To change a truck's 300 kg battery, the moving mast carriage draws it forward off its shelf. Two bearers on the carriage must then hold it for a hoist. Please design the bearer; 200 a year.

Datum: the battery's front face with everything at home, and the top of the carriage's base plate. The battery is 364 mm long, its weight in the middle, its underside 225 mm above the base plate. The base plate's rear edge lies 253 mm behind the datum. The bearer passes through a slot in the 20 mm shelf, just under the battery. The slot is 24 mm wide, open at the front, and ends 318 mm behind the datum.

The bearer moves with the carriage every time the mast reaches, while the battery stays put. It mustn't touch battery or shelf then. Allow a tenth of the weight sideways.

Everyday running decides the height: the bearer slides under a standing battery many times for each change. Its top is therefore 222 mm above the base plate, 3 mm below the battery. When the battery leaves the shelf it drops those 3 mm and rests.

An upright plate suits the slot. At 12 mm thick it leaves 6 mm on each side for welding error. The weight is modest, 1.5 kN each. A tenth of that sideways at the top gives 33 N·m on a 250 mm long foot, or about 5 MPa, so mild steel S235 is enough.

The top runs from 3 to 303 mm behind the datum. That puts the battery's middle, at 182 mm, well inside it and leaves 15 mm to the slot's end. The base plate stops 50 mm sooner, so the rear edge slopes down to meet it. The top corners are rounded by 8 mm. It is cut from plate and welded on as it is.

The part in FreeCAD (millimetres):

```python
"""Battery bearer, drawn flat: x runs to the rear and y up. The datum, the battery's front face and the top of the base plate, lies at x = 787, y = 115."""

import FreeCAD as App
import Part
from FreeCAD import Vector

SHELF_Z, SHELF_T = 320, 20
SHELF_TOP = SHELF_Z + SHELF_T
OUTER_Z = (95, 2395)
BASE_T, BASE_REAR = 20, 1040
BASE_TOP = OUTER_Z[0] + BASE_T
BEARER_T = 12
BEARER_Y = (790, 1090)
BEARER_GAP = 3


def round_corners(shape, radius, *corners):
    """Fillet the upright edges at corners (x, y)."""
    middles = [Vector(x, y, BEARER_T / 2) for x, y in corners]
    edges = [e for e in shape.Edges if any((e.CenterOfMass - m).Length < 0.001 for m in middles)]
    return shape.makeFillet(radius, edges)


(y0, y1), top = BEARER_Y, SHELF_TOP - BEARER_GAP
points = [(y0, BASE_TOP), (BASE_REAR, BASE_TOP), (y1, top - 60), (y1, top), (y0, top)]
outline = Part.makePolygon([Vector(x, y, 0) for x, y in points + points[:1]])
bearer = Part.Face(outline).extrude(Vector(0, 0, BEARER_T))
bearer = round_corners(bearer, 20, (y1, top - 60))
bearer = round_corners(bearer, 8, (y1, top), (y0, top))

result = bearer
Part.show(result)
```
